Design the rotor shaft of a stepper with a brake at its rear. Stations are in mm behind the unit's mounting face.

- Front end at 31. A hardened pinion enters there: shank 5 across and 10 long, the 6 next to its teeth knurled to 5.08.
- Bearings, 8 bore: 38 to 45 and 80 to 87.
- Rotor, 10.00 bore: 48 to 76, two toothed steel cups with an axial magnet between. It is pushed on from the rear. Tongues 2.97 wide reach in to 4.25 from the axis and must set both cups' angle.
- Brake hub: from 114, pushed on from the rear, 8.06 bore with two flats 90° apart, each 3.53 from the axis. It stops where the shaft's flats begin and ends at 128.7; an M3 set screw at 126 bears on each flat. The shaft may reach 131.

The rotor runs 0.075 clear of its stator, so it is ground on this shaft. Torque is up to 2 N m, speed 1,800 rpm. Indoors; 5,000 a year.

A magnetic shaft would carry the magnet's flux straight from one cup to the other, so I choose stainless 303. It also turns well and is soft enough for the pinion's hard knurl to cut into.

The diameters step down to the rear from a 12 mm collar, which the front bearing and the rotor both seat against. The rotor's seat is knurled to 10.04 mm for its press fit. One 3 mm keyway, with its floor 4.15 mm from the axis, takes both cups' tongues. The bearing journals are ground to 8.005 mm, and the tail is 7.99 mm so that the hub slides on.

Two flats measuring 7.5 mm across run from 114 to the end at 129. The pinion's hole is 5 mm and leaves a 1.5 mm wall, where 2 N m gives about 23 MPa of shear. A countersunk centre at the rear and the front bore carry the shaft for grinding, and both seat a 60° centre. The bore's mouth is a 60° countersink 5.6 mm across, since on a 90° chamfer the centre would bear only on an edge. The rear countersink is 2 mm across, so a full centre's tip would reach 1.7 mm below the end face; a 1 mm pilot hole, drilled 2.5 mm deep, leaves room for it.

The model, in OpenSCAD:

```openscad
// Motor shaft. z = 0 is the mounting face. The rotor's seat is knurled, and its keyway clocks both cups.

$fn = 96;
eps = 0.01;

GEARHEAD_L = 35;
FRONT_L = 11;
STACK_L = 32;
MOTOR_AT = GEARHEAD_L;
STACK_AT = MOTOR_AT + FRONT_L;
LEAD = 0.4;  // lead-in chamfers
H7 = -0.01;  // the middle of a shaft's tolerance
K5 = 0.005;
B608 = [8, 22, 7, 12.5];
CARRIER_AT = 17;
CARRIER_T = 4;
SUN_W = 10;
SUN_SHANK_D = 5;
SUN_SHANK_L = 10;
SUN_MOUTH = 5.6;  // countersink of 60 degrees, which seats the grinding centre
SUN_AT = CARRIER_AT + CARRIER_T;
LAM_T = 0.5;
CUP_LAMS = 25;
MAGNET_T = 3;
ROTOR_BORE = 10;
KNURL = 0.04;
TONGUE_W = 3;  // each rotor lamination's tongue lies in the shaft's keyway
TONGUE_R = 4.25;
TONGUE_ROOM = 0.1;
MOTOR_SHAFT_D = B608[0];
MOTOR_WIDTH = B608[2];
MOTOR_COLLAR_D = 12;
BEARING_1_AT = 38;
BEARING_2_AT = 80;
ROTOR_L = 2 * CUP_LAMS * LAM_T + MAGNET_T;
ROTOR_AT = STACK_AT + (STACK_L - ROTOR_L) / 2;
MOTOR_SHAFT_AT = SUN_AT + SUN_W;
HUB_AT = 114;
FLAT = 7.5;
FLAT_ANGLES = [0, 90];
SHAFT_END_AT = 129;
TAIL_CENTRE = 2;  // centre hole of 60 degrees
TAIL_PILOT = 1;  // it clears the centre's tip
TAIL_PILOT_L = 2.5;

// Half a lengthwise section through [diameter, z] points, revolved.
module turned(points) {
    rotate_extrude()
        polygon([for (p = points) [p[0] / 2, p[1]]]);
}

// A diameter from z0 to z1 with chamfered ends.
function wall(d, z0, z1, front = 0, rear = 0) = [
    if (front > 0) [d - 2 * front, z0],
    [d, z0 + front],
    [d, z1 - rear],
    if (rear > 0) [d - 2 * rear, z1]
];

JOURNAL_D = MOTOR_SHAFT_D + K5;
TAIL_D = MOTOR_SHAFT_D + H7;
TAIL_AT = BEARING_2_AT + MOTOR_WIDTH + 1;
MOTOR_SHAFT_OUTSIDE = concat(
    wall(JOURNAL_D, MOTOR_SHAFT_AT, BEARING_1_AT + MOTOR_WIDTH, LEAD),
    wall(MOTOR_COLLAR_D, BEARING_1_AT + MOTOR_WIDTH, ROTOR_AT),
    wall(ROTOR_BORE + KNURL, ROTOR_AT, ROTOR_AT + ROTOR_L),
    wall(ROTOR_BORE - 0.4, ROTOR_AT + ROTOR_L + 1, BEARING_2_AT),
    wall(JOURNAL_D, BEARING_2_AT, TAIL_AT),
    wall(TAIL_D, TAIL_AT, SHAFT_END_AT, 0, LEAD)
);
KEYWAY_R = TONGUE_R - TONGUE_ROOM;
SUN_SEAT_L = SUN_SHANK_L + 0.5;
SUN_DRILL = SUN_SHANK_D - 0.2;
SUN_DRILL_L = SUN_SHANK_L + 1.5;

// What the two flats take off the shaft.
module flats() {
    for (angle = FLAT_ANGLES)
        rotate(angle)
            translate([FLAT - MOTOR_SHAFT_D / 2 + 1, 0])
                square([2, MOTOR_SHAFT_D], center = true);
}

module sun_bore() {
    mouth = MOTOR_SHAFT_AT + (SUN_MOUTH - SUN_SHANK_D) / 2 / tan(30);
    seat = MOTOR_SHAFT_AT + SUN_SEAT_L;
    drilled = MOTOR_SHAFT_AT + SUN_DRILL_L;
    turned(concat(
        [[0, MOTOR_SHAFT_AT - eps], [SUN_MOUTH + 2 * eps * tan(30), MOTOR_SHAFT_AT - eps]],
        wall(SUN_SHANK_D, mouth, seat),
        wall(SUN_DRILL, seat, drilled),
        [[0, drilled + SUN_DRILL / 2 / tan(70)]]
    ));
}

module tail_centre() {
    cone = SHAFT_END_AT - (TAIL_CENTRE - TAIL_PILOT) / 2 / tan(30);
    pilot = SHAFT_END_AT - TAIL_PILOT_L;
    turned(concat(
        [[0, SHAFT_END_AT + eps], [TAIL_CENTRE + 2 * eps * tan(30), SHAFT_END_AT + eps]],
        wall(TAIL_PILOT, cone, pilot),
        [[0, pilot - TAIL_PILOT / 2 / tan(70)]]
    ));
}

module keyway() {
    hull()
        for (z = [ROTOR_AT, BEARING_2_AT])
            translate([KEYWAY_R, 0, z])
                rotate([0, 90, 0])
                    cylinder(d = TONGUE_W, h = TONGUE_W);
}

difference() {
    turned(concat([[0, MOTOR_SHAFT_AT]], MOTOR_SHAFT_OUTSIDE, [[0, SHAFT_END_AT]]));
    sun_bore();
    tail_centre();
    keyway();
    translate([0, 0, HUB_AT])
        linear_extrude(SHAFT_END_AT - HUB_AT + eps)
            flats();
}
```
